- Roof of a benchtop cabinet with mains and motors inside. Users stand buffer bottles on it, and they spill.
- Datum: x from the cabinet's left side, y to the rear from its front face.
- Side walls: outer faces at x 0 and 720, ending 7 mm below the roof's underside.
- Rear wall: outer face at y 445, ending 0.5 mm below.
- In front a plastic shell ends at y 78. Its top lies 2.5 mm below the roof, and a strip of soft foam 10 mm wide fills the gap. Behind it, at y 82 to 102, a 620 mm long angle under the roof keeps the front edge straight.
- Two frames hold the roof up, with M4 threads at x 28 and 692, y 110.5 and 410.5. They are bare stainless steel and earthed. The roof must be earthed too.
- Liquid must run off outside every joint.
- 120 a year; it comes off for service.

A roof that sheds liquid has to reach past every wall below it, so this one is a shallow cap, cut and folded from 2 mm DC01 and powder coated.

It is 725 mm wide, which leaves half a millimetre between each side wall and the lip outside it. The side lips are 30 mm high. Less the sheet and the wall's 7 mm step, they overlap the walls by 21 mm. At the rear a 16 mm drip edge hangs half a millimetre behind the wall. In front the sheet runs on 16 mm over the shell and presses on the foam, so that joint is covered too.

The sides bend round a 6 mm inner radius, the rear round 2 mm. The rear edge is shorter than the roof, 709 mm, and the side lips stop 4 mm from the back, so the folds don't collide at the corners. Folds alone would leave an open notch of 8 by 4 mm at each rear corner, right above the seam of side and rear wall, and a spill would run in there. So a 2 mm steel corner piece closes each notch on top and on both sides, flush with the roof and its lips, welded tight and ground before the coat. It is 16 mm deep like the drip edge, and so overlaps the side wall by 7 mm. Its upper rear edge is drawn square; ground round to the bend beside it, it keeps 1.2 mm of steel.

Four 4.5 mm holes lead M4 screws into the frames. They pierce the flat top. Toothed washers under the heads would earth the roof but don't seal, so a spill would seep in at all four. Each head has a washer with a bonded rubber seal instead. That washer doesn't bite through the coat, and bare spots underneath wouldn't do, as the coat round them holds the steel off the frames. So the roof has an earth lead of 2.5 mm², from an M4 stud welded on underneath and kept free of coat to an M4 thread of its own in the left frame, with a toothed washer at each end and long enough to lay the roof aside. The stud is 10 mm long and stands at x 60, y 260.5, clear of the frame. The frame's designer is asked for the thread, through the frame's 4 mm upright wall at y 260.5, 30 mm below the roof's underside. An M4 x 6 screw, less 2.1 mm for lug and washer, ends inside that wall and doesn't push on the side wall behind it. Seepage under the heads and the earth contact are to be tested.

CAD program (build123d, mm):

```python
"""Top cover, upside down: z = 0 is its top face and z points down. Its y points to the front. The origin is the roof's middle, at x 360, y 254.75 from the cabinet's datum."""

from build123d import *

CLEAR = {2.5: 2.9, 3: 3.4, 4: 4.5, 5: 5.5, 6: 6.6, 10: 11}
WIDTH = 720
REAR = 445
PLATE, PLATE_T = 70, 8  # mounting plate
SEAM = PLATE + PLATE_T  # where the shell meets the covers
COVER_T = 2
TOP_LIP, TOP_R, TOP_DRIP, TOP_LAP, TOP_PLAY = 30, 6, 16, 16, 0.5  # the top cover laps over the shell and the other three covers, so a spill runs off outside
FRAME_Y = (SEAM, REAR - COVER_T)
MID_X = WIDTH / 2
MID_Y = sum(FRAME_Y) / 2
SHELF_X = 28
END_Y = [MID_Y - 150, MID_Y + 150]  # feet and top cover screws
DOWN = (Align.CENTER, Align.CENTER, Align.MAX)
Y = Vector(0, 1, 0)


def drilled(d, depth):
    Cylinder(d / 2, depth, align=DOWN, mode=Mode.SUBTRACT)


def rounded(plane, corners):
    """A sketch from (x, y, radius) corners."""
    with BuildSketch(plane) as shape:
        Polygon(*[c[:2] for c in corners], align=None)
        for x, y, r in corners:
            if r:
                fillet(shape.vertices().sort_by_distance((x, y, 0))[0], r)
    return shape.sketch


def beside(points, gap):
    """The line that runs so far to the left of an open line."""
    ways = [(Vector(b) - Vector(a)).normalized() for a, b in zip(points, points[1:])]
    left = [Vector(-w.Y, w.X) for w in ways]
    shifts = [left[0], *((a + b) / (1 + a.dot(b)) for a, b in zip(left, left[1:])), left[-1]]
    return [(p[0] + s.X * gap, p[1] + s.Y * gap) for p, s in zip(points, shifts)]


def folded(plane, points, t, r):
    """The section of bent sheet that lies to the left of the line."""
    turns = [(Vector(b) - Vector(a)).cross(Vector(c) - Vector(b)).Z > 0 for a, b, c in zip(points, points[1:], points[2:])]
    near = [(*p, k) for p, k in zip(points, [0, *(r + t * left for left in turns), 0])]
    far = [(*p, k) for p, k in zip(beside(points, t), [0, *(r + t * (not left) for left in turns), 0])]
    return rounded(plane, near + far[::-1])


def channel(plane, width, first, second, t, r):
    """A web with an upturned flange at either end or at both."""
    return folded(plane, [(-width / 2, first)] * bool(first) + [(-width / 2, 0), (width / 2, 0)] + [(width / 2, second)] * bool(second), t, r)


def pierce(holes, t):
    """Round holes through sheet on z = 0, from {diameter: places}."""
    for d, places in holes.items():
        with Locations(*[(x, y, t) for x, y in places]):
            drilled(d, t)


FEET = [(x, y) for x in (SHELF_X, WIDTH - SHELF_X) for y in END_Y]
TOP_W, TOP_Y = WIDTH + 2 * (TOP_PLAY + COVER_T), (SEAM - TOP_LAP, REAR + TOP_PLAY + COVER_T)
TOP_DEPTH = TOP_Y[1] - TOP_Y[0]
TOP_HOLES = {CLEAR[4]: [(x - MID_X, sum(TOP_Y) / 2 - y) for x, y in FEET]}  # each screw has a washer with a bonded rubber seal
NOTCH_X, NOTCH_Y = TOP_W / 2 - COVER_T - TOP_R, TOP_DEPTH / 2 - 2 * COVER_T  # where the folds stop short of each rear corner
EARTH_STUD, EARTH_STUD_D, EARTH_STUD_L = (60, MID_Y), 4, 10  # welded on underneath and kept free of coat, for the earth lead

with BuildPart() as cover:
    extrude(channel(Plane.XZ.offset(-TOP_DEPTH / 2), TOP_W, TOP_LIP, TOP_LIP, COVER_T, TOP_R), TOP_DEPTH - 2 * COVER_T, dir=-Y)
    extrude(channel(Plane.YZ, TOP_DEPTH, TOP_DRIP, 0, COVER_T, COVER_T), TOP_W / 2 - COVER_T - TOP_R, both=True)
    with BuildPart():  # a corner piece closes each rear notch; its upper rear edge is ground round to the bend
        for wall, mode in ((0, Mode.ADD), (COVER_T, Mode.SUBTRACT)):
            half, r = TOP_W / 2 - wall, TOP_R + COVER_T - wall
            outline = [(-half, wall, r), (half, wall, r), (half, TOP_DRIP, 0), (-half, TOP_DRIP, 0)]
            extrude(rounded(Plane.XZ.offset(NOTCH_Y), outline), TOP_DEPTH / 2 - NOTCH_Y - wall, dir=-Y, mode=mode)
        Box(2 * NOTCH_X, 2 * TOP_DEPTH, 2 * TOP_LIP, mode=Mode.SUBTRACT)
    with Locations((EARTH_STUD[0] - MID_X, sum(TOP_Y) / 2 - EARTH_STUD[1], COVER_T + EARTH_STUD_L)):
        Cylinder(EARTH_STUD_D / 2, EARTH_STUD_L, align=DOWN)
    pierce(TOP_HOLES, COVER_T)

result = cover.part
```
